This housing holds one large robot joint and carries the next link on a side port. Joint axis Z and port axis X cross at the datum.

Along Z:
- gear unit, 110 mm, seated at z = −31 by twelve M4 on a 102 circle; the turning seam is at −62
- 80 × 2 mm seal plate behind the gear
- stator, 76 mm, −24.5 to 1.5
- 37 mm bearing, 7.5 to 14.5, fixed both ways
- 10 mm brake bush, 8.2 to 16.2, at radius 32.5 and 270°
- 102 mm circuit board at 25.7: four M3 posts on a 92 circle at 45°, and M2.5 screws at x −35, y ±5.5

Port: a 105.88 mm spigot stops at x = 62. Ten radial M4 countersunk screws at x = 68.4, ±30° to ±150° from +Z; 3 mm dowel at 180°. A 13 mm wide rubber band on a 113 mm collar covers screws and seam.

Wires run from port to board. A separate lid closes the top. Neighbours are 116 mm outside. Worst torque 350 N·m; splashes; 18,000 a year.

At 18,000 a year a die with three slides pays, so I cast it in A380 and machine only the seats. Gear, seal plate, stator and bearing seats are cut in one set-up, which keeps motor and gear in line.

Flush with its neighbours at 116 mm, the wall round the gear is 3 mm. That ring ends free at the turning seam and carries little torque: the gear screws go into a 6 mm deck above it. From there 350 N·m bends the port, and gives about 11 MPa at the root of its 3.5 mm collar, 113 mm outside and 106 inside. Eight drafted ribs tie the stator's sleeve to the outer wall. A lip and a retaining-ring groove hold the bearing both ways.

The port's skin stands 57.6 mm above its axis, so the rim must be high there. I slope it 19°: z = 60 at the port and 20 opposite, below the board, where tools can reach in. A 2 mm high spigot on the rim locates the lid. Wires pass a keyhole-shaped window at the back of the port. The outside is powder-coated.

The part in build123d (millimetres):

```python
"""Large housing."""

from math import cos, dist, radians, sin, tan
from types import SimpleNamespace
from build123d import *

class Sizes(SimpleNamespace):
    """A group of named sizes."""
    __hash__ = object.__hash__


UPPER_SIDE = 138
BOND_PLAY = 0.08
BEARING_FIT = 0.01
LEAD_IN, EDGE = 0.5, 0.3
PITCH = {2: 0.4, 2.5: 0.45, 3: 0.5, 4: 0.7, 6: 1, 8: 1.25}
CLEARANCE = {2: 2.4, 2.5: 2.9, 3: 3.4, 4: 4.5, 6: 6.6}
SUNK_HEAD = {3: (6.72, 2), 4: (8.96, 2.5)}
DRAFT, BOSS_DRAFT, STOCK, BORE_STOCK, CAST_FILLET = 1.3, 2, 0.5, 0.3, 1.5
PRINT = 45  # the slides of a die reach so far past the casting
LARGE_SEAM = Sizes(d=116, collar=113, bore=106, band=13, screw=4, length=10, sink=0.25)
SMALL_SEAM = Sizes(d=77, collar=74, bore=68, band=8.5, screw=3, length=8, sink=0.15)
SEAM_ANGLES = [side * a for side in (1, -1) for a in range(30, 180, 30)]  # five a side
COLLAR_GAP, SLIDE_RING, PORT_SHOULDER = 0.2, 1, 2  # the spigot stops on the shoulder
DOWEL = Sizes(d=3, length=8, proud=2.5, notch=3.2, angle=180)
RIM_SLOPE = 19
RIM = Sizes(step=0.4, high=2)  # the spigot that the lid's skirt goes over
BOARD_THICK = 1.6
PLATE_THICK = 1.5
POST = Sizes(flats=5, screw=3, lower=20, upper=8, stud=7, tapped=6.5)
STAR = Sizes(thick=2, arms=4, gap=1.8, washer=1, play=0.2, preload=0.2)
SHIM = 1  # behind the clutch spring; picked in steps of 0.1 at the module's brake test
KEYWAY = Sizes(wide=3, deep=0.9)  # in the input shaft, for the friction washers' tabs and the encoder hub's set screw
PIN = Sizes(d=7, body=7.5, stem=2.5, length=15, bore=4.5, deep=6, stroke=2.5, under=0.5, play=0.06, floor=0.5, bush=10, boss=14)
HEAD = Sizes(inward=4, outward=13, wide=16, high=9, slot=(3, 4.7), screws=(10, 5.5), screw=2.5, bracket=2)
GRUB = Sizes(d=2.5, length=3, wall=3.5, collar=4.5, flat=0.2)  # set screws of both encoders, and the flat on the cable tube
GROOVE_PLAY = 0.1  # of a retaining ring
PLATE_SUNK = 0.1  # the seal plate stays clear of the gear's hat
RING = Sizes(lift=14.5, thick=2, gap=0.3, inward=5.5, outward=7, wide=14, screws=(3, 4))
RING.head = POST.lower - RING.lift - RING.thick - RING.gap
LARGE = Sizes(
    name="Large", seam=LARGE_SEAM, d=116, blend=7, end=-62, rim=40, top=65, wall=3,
    lid_rows=((0, 0), (0.25, 1.2), (0.5, 2.6), (0.72, 4.2), (0.88, 6.2), (0.97, 9), (1, 12)),  # share of the height, inset
    lid_shift=0.3, lid_tilt=0.25,
    window=15, channel=22, port_floor=27, waist=2, port_draft=1, ribs=(20, 70, 110, 160, 200, 250, 290, 340),
    gear=110, gear_face=-31, gear_length=34, hat=3.5, stack=24, race=90, spline=85, spline_width=10, cup=61.2,  # size 25
    gear_circle=102, flange_circle=77, bolts=12, flange_bolts=16, screw=4, gear_screw=30, flange_screw=25, deck=6, pilot=3.5, o_ring=(65, 1.5),
    stator=76, stator_bore=46, stack_z=(-24.5, 1.5), end_turn=3.5, ceiling=6.5, rear_wall=3.5, sleeve=4, lead_way=(8, 6.5),
    bearing="6805", bearing_size=(25, 37, 7), inner_ring=28.8, lip=33, front_z=-73, rear_z=7.5, seat_mouth=4, bore_ring=(39, 32.5, 1.5), preload=60,
    shaft_bore=21, cam_seat=28, seal=(30, 37, 4), seal_plate=(80, 2), collar=36, rotor_seat=32,
    circlip=(23.9, 28.2, 1.2), washer=32, pin_at=(32.5, 270), star_root=40, star_arm=8, clutch=Sizes(fitted=3.6, free=6, turns=10, strip=0.32, newtons=580), key_angle=208,
    tube=20, tube_bore=17, tube_bearing="6704", tube_bearing_size=(20, 27, 4), tube_inner_ring=22.4, boss=4, grease=26,
    bush=Sizes(bore=3, neck=14, d=17), tab=(45.5, 6.5),
    board=102, board_bore=29, notch=(41, 22), post_circle=92, post_spot=12, post_angles=(45, 135, 225, 315), disc=50, head_angle=180, ring=39, ring_angle=90,
    sockets={"port power": (42, 26), "port bus": (34, 0), "bore power": (44.5, 78), "bore bus": (44, 250), "motor": (40, 336), "motor encoder": (44, 157), "output encoder": (44, 97),
             "wrist power": (44.5, 113)})
SMALL = Sizes(
    name="Small", seam=SMALL_SEAM, d=77, blend=5, end=-48, rim=26.5, top=53, wall=2.5,
    lid_rows=((0, 0), (0.19, 0.3), (0.41, 0.7), (0.66, 1.3), (0.86, 2.5), (0.97, 4.6), (1, 7)), lid_shift=0.1, lid_tilt=0,
    window=11, channel=16, port_floor=22, waist=0.6, port_draft=1.5, ribs=(22.5, 112.5, 157.5, 202.5, 247.5, 337.5),
    gear=70, gear_face=-26, gear_length=23.5, hat=2.5, stack=14.5, race=55, spline=50, spline_width=6, cup=35,  # size 14
    gear_circle=64, flange_circle=44, bolts=8, flange_bolts=8, screw=3, gear_screw=20, flange_screw=16, deck=5.5, pilot=2.5, o_ring=(37, 1),
    stator=50, stator_bore=31, stack_z=(-20, -10), end_turn=3.5, ceiling=-5, rear_wall=2.5, sleeve=3, lead_way=(4, 4.4),
    bearing="6803", bearing_size=(17, 26, 5), inner_ring=19.9, lip=23.5, front_z=-55, rear_z=-2, seat_mouth=-5, bore_ring=(27.2, 22.9, 1.2), preload=30,
    shaft_bore=13, cam_seat=19, seal=(22, 28, 4), seal_plate=(54, 1.5), collar=25, rotor_seat=22,
    circlip=(16.2, 19.5, 1), washer=22.5, pin_at=(21, 245), star_root=27, star_arm=5, clutch=Sizes(fitted=1.5, free=3.5, turns=6, strip=0.18, newtons=120), key_angle=196,
    tube=12, tube_bore=9, tube_bearing="6701", tube_bearing_size=(12, 18, 4), tube_inner_ring=13.9, boss=2, grease=16.5,
    bush=Sizes(bore=2, neck=9, d=12), tab=(29, 4),
    board=67, board_bore=20, notch=(27, 14), post_circle=60, post_spot=10, post_angles=(60, 180, 300), disc=28, head_angle=130, ring=26, ring_angle=210,
    sockets={"port power": (26.5, 31), "port bus": (20.5, 3), "bore power": (24, 88), "bore bus": (27, 276), "motor": (25, 328), "motor encoder": (27.5, 162), "output encoder": (28, 212)})
for s in (LARGE, SMALL):  # levels that follow from the stack of parts
    s.face = s.end - SLIDE_RING - s.seam.band
    s.gear_end = s.gear_face - s.gear_length
    s.clip_z = s.rear_z + s.bearing_size[2]
    s.star_z = s.clip_z + s.circlip[2] + STAR.washer
    s.clutch_z = s.star_z + STAR.thick + STAR.washer
    s.top_clip_z = s.clutch_z + s.clutch.fitted + SHIM
    s.pin_z = s.star_z - PIN.under - PIN.body
    s.hub_top = s.clip_z + 1.5
    s.board_z = s.pin_z + PIN.length + 2
    s.board_top = s.board_z + BOARD_THICK
    s.plate_z = s.board_top + POST.lower
    s.lid_seat = s.plate_z + PLATE_THICK + POST.upper
    s.lead_x = (s.stator - s.lead_way[1]) / 2 - 1.5
    s.key_floor = s.bearing_size[0] / 2 - KEYWAY.deep
    s.collar_z = s.board_top + RING.lift - GRUB.collar
LARGE_PORT = UPPER_SIDE + LARGE.face
UP = (Align.CENTER, Align.CENTER, Align.MIN)
DOWN = (Align.CENTER, Align.CENTER, Align.MAX)
OUTWARD = (Align.MIN, Align.CENTER, Align.MIN)


def polar(r, angle, z=0):
    return (r * cos(radians(angle)), r * sin(radians(angle)), z)


def frame(origin, x, z):
    return Plane(origin=origin, x_dir=x, z_dir=z).location


def radial(r, angle, z):
    """A place on a cylinder, with its Z pointing outward."""
    return frame(polar(r, angle, z), (0, 0, 1), polar(1, angle))


def bolt_circle(d, count, z=0, half_step=False):
    return [polar(d / 2, (k + half_step / 2) * 360 / count, z) for k in range(count)]


def contour(*corners):
    """Corners (r, z) of a turned outline; a third number chamfers that corner, ("R", radius) before a corner leads to it on an arc."""
    points, rounds = [c for c in corners if c[0] != "R"], {b: a[1] for a, b in zip(corners, corners[1:]) if a[0] == "R"}
    out = []
    for before, here, after in zip(points[-1:] + points, points, points[1:] + points[:1]):
        if len(here) == 2:
            out.append((*here, rounds.get(here, 0)))
            continue
        for other in (before, after):
            share = here[2] / dist(here[:2], other[:2])
            out.append((here[0] + (other[0] - here[0]) * share, here[1] + (other[1] - here[1]) * share, 0))
    return out


def half_section(outline, rounded=(), radius=CAST_FILLET):
    """The sketch of an outline in the XZ plane, to be revolved about Z; the corners listed in rounded get a fillet."""
    with BuildSketch(Plane.XZ) as sketch:
        with BuildLine():
            for a, b in zip(outline[-1:] + outline, outline):
                RadiusArc(a[:2], b[:2], b[2]) if b[2] else Line(a[:2], b[:2])
        make_face()
        if rounded:
            fillet([v for v in sketch.vertices() if any(dist((v.X, v.Y), p) < 0.01 for p in rounded)], radius)
    return sketch.sketch


def turned(outline, rounded=(), radius=CAST_FILLET):
    with BuildPart() as part:
        revolve(half_section(outline, rounded, radius), Axis.Z)
    return part.part


def ring_outline(bore, d, z0, z1, edge=0):
    return contour(*[(*corner, edge) if edge else corner for corner in ((bore / 2, z0), (d / 2, z0), (d / 2, z1), (bore / 2, z1))])


def drafted(r, z0, z1, angle=DRAFT):
    """Two corners of a cast wall that starts at radius r and narrows on its way from z0 to z1; a negative angle widens it."""
    return (r, z0), (r - abs(z1 - z0) * tan(radians(angle)), z1)


def drilled_depth(d, thread):
    return thread + 2 * PITCH[d]


def tapped(places, d, thread):
    """Tapped holes along -Z of each place, with the tap drill's run-out below the thread."""
    with Locations(*places):
        Cylinder(d / 2, thread, align=DOWN, mode=Mode.SUBTRACT)
        Cylinder((d - PITCH[d]) / 2, drilled_depth(d, thread), align=DOWN, mode=Mode.SUBTRACT)


def drilled(places, d, depth):
    with Locations(*places):
        Cylinder(d / 2, depth, align=DOWN, mode=Mode.SUBTRACT)


def rib(length, thick, height, angle=DRAFT):
    """A drafted rib with round ends: its crest lies on z = 0 along X, its root below."""
    grow = 2 * height * tan(radians(angle))
    with BuildPart() as part:
        with BuildSketch(Plane.XY.offset(-height)):
            SlotCenterToCenter(length, thick + grow)
        extrude(amount=height, taper=angle)
    return part.part


def collar_length(seam):
    return seam.band - COLLAR_GAP


def seam_places(seam, r, angles=SEAM_ANGLES):
    return [radial(r, a, collar_length(seam) / 2) for a in angles]


def countersink(seam):
    return round(SUNK_HEAD[seam.screw][0] + 2 * seam.sink, 2)


def collar_corners(seam):
    top = collar_length(seam)
    return (seam.collar / 2, 0), (seam.collar / 2, top), (seam.bore / 2, top, LEAD_IN), (seam.bore / 2, 0)


def machine_collar(seam, place):
    """Cuts a collar out of the cast stub at that place."""
    with Locations(place):
        add(turned(contour((0, seam.band + 2), (seam.d / 2 + 3, seam.band + 2), (seam.d / 2 + 3, 0), *collar_corners(seam), (0, 0))), mode=Mode.SUBTRACT)


def collar_holes(seam, place):
    """Countersunk screw holes and the dowel's notch."""
    mouth, hole, wall = countersink(seam) / 2, CLEARANCE[seam.screw] / 2, (seam.collar - seam.bore) / 2
    with Locations(*[place * p for p in seam_places(seam, seam.collar / 2)]):
        add(turned(contour((0, 0.1), (mouth + 0.1, 0.1), (hole, hole - mouth), (hole, -wall - 1), (0, -wall - 1))), mode=Mode.SUBTRACT)
    with Locations(place * Rot(0, 0, DOWEL.angle) * Pos(seam.bore / 2 - 1, 0, notch_floor(seam))):
        Box(wall + 2, DOWEL.notch, seam.band, align=OUTWARD, mode=Mode.SUBTRACT)


def notch_floor(seam):
    return collar_length(seam) / 2 - DOWEL.d / 2 - EDGE


def rim_plane(s, lift=0):
    return Plane(origin=(0, 0, s.rim + lift), x_dir=(cos(radians(RIM_SLOPE)), 0, sin(radians(RIM_SLOPE))), z_dir=(-sin(radians(RIM_SLOPE)), 0, cos(radians(RIM_SLOPE))))


def port_place(port):
    return frame((port, 0, 0), (0, 0, 1), (1, 0, 0))


def post_points(s, z=0):
    return [polar(s.post_circle / 2, a, z) for a in s.post_angles]


def head_place(s, z=0):
    """The motor encoder's read head: its origin lies on the rim of the code disc."""
    return Rot(0, 0, s.head_angle) * Pos(s.disc / 2, 0, z)


def screw_pair(place, screws):
    return [tuple((place * Pos(screws[0], side * screws[1])).position) for side in (1, -1)]


def rim_spigot(s):
    with BuildPart() as spigot:
        Cylinder(s.d / 2 - RIM.step, s.d, rotation=(0, 0, 180), align=UP)
        split(bisect_by=rim_plane(s), keep=Keep.BOTTOM)
        split(bisect_by=rim_plane(s, lid_lift(-RIM.high - 1)), keep=Keep.TOP)
    return spigot.part


def housing_skin(s, port):
    """The outside: a barrel with a blended side port, cut off on the slope, with a spigot for the lid."""
    with BuildPart() as skin:
        Cylinder(s.d / 2, 2 * s.d, rotation=(0, 0, 180))
        with BuildSketch(Plane(port_place(0))):
            Circle(s.d / 2 - 0.4)
        extrude(amount=port + collar_length(s.seam) + STOCK)
        fillet([e for e in skin.edges() if e.geom_type not in (GeomType.LINE, GeomType.CIRCLE)], s.blend)
        split(bisect_by=rim_plane(s, lid_lift(-RIM.high)), keep=Keep.BOTTOM)
        add(rim_spigot(s))
        split(bisect_by=Plane.XY.offset(s.end - STOCK), keep=Keep.TOP)
    return skin.part


def gear_room(s):
    """The cast room for gear, stator and rear bearing, which opens toward the output."""
    mouth, shoulder = s.gear / 2 - BORE_STOCK, s.stack_z[1] - STOCK
    gear = drafted(mouth + PRINT * tan(radians(DRAFT)), s.end - PRINT, s.gear_face - STOCK)
    winding = drafted(s.stator / 2 - 1.3, shoulder, s.ceiling, BOSS_DRAFT)
    nose = drafted(s.bearing_size[1] / 2 + s.sleeve, s.ceiling, s.seat_mouth, 10) if s.seat_mouth < s.ceiling else ()  # carries the retaining ring's groove
    return turned(contour((0, s.end - PRINT), *gear, *drafted(s.stator / 2 - BORE_STOCK, s.gear_face - STOCK, shoulder), *winding, *nose,
                          *drafted(s.bearing_size[1] / 2 - BORE_STOCK, s.seat_mouth, s.clip_z - STOCK, BOSS_DRAFT),
                          *drafted(s.lip / 2 - BORE_STOCK, s.clip_z - STOCK, s.hub_top, BOSS_DRAFT), (0, s.hub_top)), [gear[1], winding[1]], 1)


def board_room(s):
    """The cast room under the lid: round the motor's sleeve, with ribs, pillars for the posts and bosses for brake and read head."""
    deck, back, top = s.gear_face + s.deck, s.ceiling + s.rear_wall, s.d / 2 + PRINT
    hub = drafted(s.bearing_size[1] / 2 + s.sleeve, s.hub_top, back, -BOSS_DRAFT)
    sleeve = drafted(s.stator / 2 + s.sleeve - 0.5, back, deck, -DRAFT)
    wall = drafted(s.d / 2 - s.wall + PRINT * tan(radians(DRAFT)), top, deck)
    inner, pillar, outer = s.stator / 2 + 1, s.stator / 2 + s.sleeve + 1.4, s.d / 2 - 1
    with BuildPart() as room:
        revolve(half_section(contour((0, s.hub_top), *hub, *sleeve, *wall[::-1], (0, top)), [hub[1], *sleeve, wall[1]]), Axis.Z)
        with Locations(*[Rot(0, 0, a) * Pos((inner + outer) / 2, 0, back - 2) for a in s.ribs]):
            add(rib(outer - inner, 1.8, back - deck), mode=Mode.SUBTRACT)
        with Locations(*[Rot(0, 0, a) * Pos((pillar + outer) / 2, 0, s.board_z + STOCK) for a in s.post_angles]):
            add(rib(outer - pillar, 2 * POST.screw, s.board_z - deck + 2, 1), mode=Mode.SUBTRACT)
        bosses = [(p, 5.5) for p in screw_pair(head_place(s, s.board_z + STOCK), HEAD.screws)] + [(polar(*s.pin_at, s.hub_top), PIN.boss)]
        for point, d in bosses:
            with Locations(point):
                Cone(d / 2 + (point[2] - deck + 1) * tan(radians(DRAFT)), d / 2, point[2] - deck + 1, align=DOWN, mode=Mode.SUBTRACT)
        with Locations(polar(*s.pin_at, s.pin_z + STOCK)):  # cored for the brake pin's bush
            Cone(PIN.bush / 2 - 0.9, PIN.bush / 2 - 0.5, PIN.body, align=UP)
        with Locations(Pos(s.lead_x, 0, s.ceiling) * Rot(180, 0, 90)):  # way for the motor leads
            add(rib(*s.lead_way, s.rear_wall + 2, 3))
    return room.part


def port_room(s, port):
    """The cast room in the side port: radial ribs round a keyhole-shaped window for the wires."""
    crest, mouth, depth = s.d / 2 + 2.5, s.seam.bore / 2 - PORT_SHOULDER, s.d / 2 + 3.5 - s.port_floor
    with BuildPart() as room:
        with Locations(port_place(port)):
            add(turned(contour((0, PRINT), *drafted(s.seam.bore / 2 - BORE_STOCK + (PRINT - s.seam.band) * tan(radians(DRAFT)), PRINT, STOCK),
                               *drafted(mouth, STOCK, s.port_floor - port, s.port_draft), (0, s.port_floor - port))))
        # Behind the port the barrel's wall follows the draft of its inside, and swells again round the gear
        r, waist, deck = s.d / 2, s.d / 2 - s.waist, s.gear_face + s.deck
        add(Rot(0, 0, 180) * turned(contour((0, -s.d), (r, -s.d), (r, s.gear_face), (waist, deck), (waist, s.rim / 2), (r, r), (0, r))), mode=Mode.SUBTRACT)
        with Locations(*[port_place(crest) * Rot(0, 0, a) * Pos((s.window + 3 + mouth + 1) / 2, 0) for a in (*SEAM_ANGLES, DOWEL.angle) if abs(a) > 30]):
            add(rib(mouth - s.window - 2, 1.8, depth), mode=Mode.SUBTRACT)
        with Locations(port_place(s.d / 2 - s.wall - 4)):
            Cone(s.window - 0.5, s.window, s.wall + 6, align=UP)
            with Locations(Pos((mouth - 1.5 - s.channel / 2) / 2, 0) * Rot(180, 0, 0)):
                add(rib(mouth - 1.5 - s.channel / 2, s.channel - 1, s.wall + 6, 3))
    return room.part


def housing_bores(s):
    """Gear seat, seal plate's recess, stator bore and rear bearing seat: all cut in one set-up. The gear sits without play (K6 on h6)."""
    gear, plate, stator, seat = s.gear / 2, s.seal_plate[0] / 2, s.stator / 2 + BOND_PLAY / 2, (s.bearing_size[1] + BEARING_FIT) / 2
    recess = s.gear_face + s.seal_plate[1] + PLATE_SUNK
    return [(gear, s.end, s.gear_face), (plate, s.gear_face, recess), (stator, recess, s.stack_z[1]), (seat, s.seat_mouth, s.clip_z), (s.lip / 2, s.clip_z, s.hub_top + 0.2)]


def lid_lift(gap):
    return gap / cos(radians(RIM_SLOPE))


s = LARGE
port = LARGE_PORT

with BuildPart() as housing:
    add(housing_skin(s, port))
    for room in (port_room(s, port), gear_room(s), board_room(s)):
        add(room, mode=Mode.SUBTRACT)
    # output end
    split(bisect_by=Plane.XY.offset(s.end), keep=Keep.TOP)
    for r, mouth, floor in housing_bores(s)[:-1]:
        revolve(half_section(contour((0, mouth - 0.1), (r + LEAD_IN + 0.1, mouth - 0.1), (r, mouth + LEAD_IN), (r, floor), (0, floor))), Axis.Z, mode=Mode.SUBTRACT)
    drilled([(0, 0, s.hub_top + 0.2)], s.lip, 3)
    # The rear bearing is the fixed one, between the lip and a ring in this groove (DIN 472): it takes the wave generator's thrust both ways
    revolve(half_section(ring_outline(s.lip, s.bore_ring[0], s.rear_z - s.bore_ring[2] - GROOVE_PLAY, s.rear_z)), Axis.Z, mode=Mode.SUBTRACT)
    tapped([Pos(p) * Rot(180, 0, 0) for p in bolt_circle(s.gear_circle, s.bolts, s.gear_face)], s.screw, s.deck + 2)
    # lid end
    heads = screw_pair(head_place(s, s.board_z), HEAD.screws)
    with Locations(*post_points(s, s.board_z), *heads):
        Cylinder(s.post_spot / 2, 2 * STOCK, align=UP, mode=Mode.SUBTRACT)
    tapped(post_points(s, s.board_z), POST.screw, POST.tapped)
    tapped(heads, HEAD.screw, POST.tapped)
    drilled([polar(*s.pin_at, s.star_z)], PIN.bush, s.star_z - s.pin_z + PIN.floor)
    # port
    machine_collar(s.seam, port_place(port))
    collar_holes(s.seam, port_place(port))

result = housing.part
```
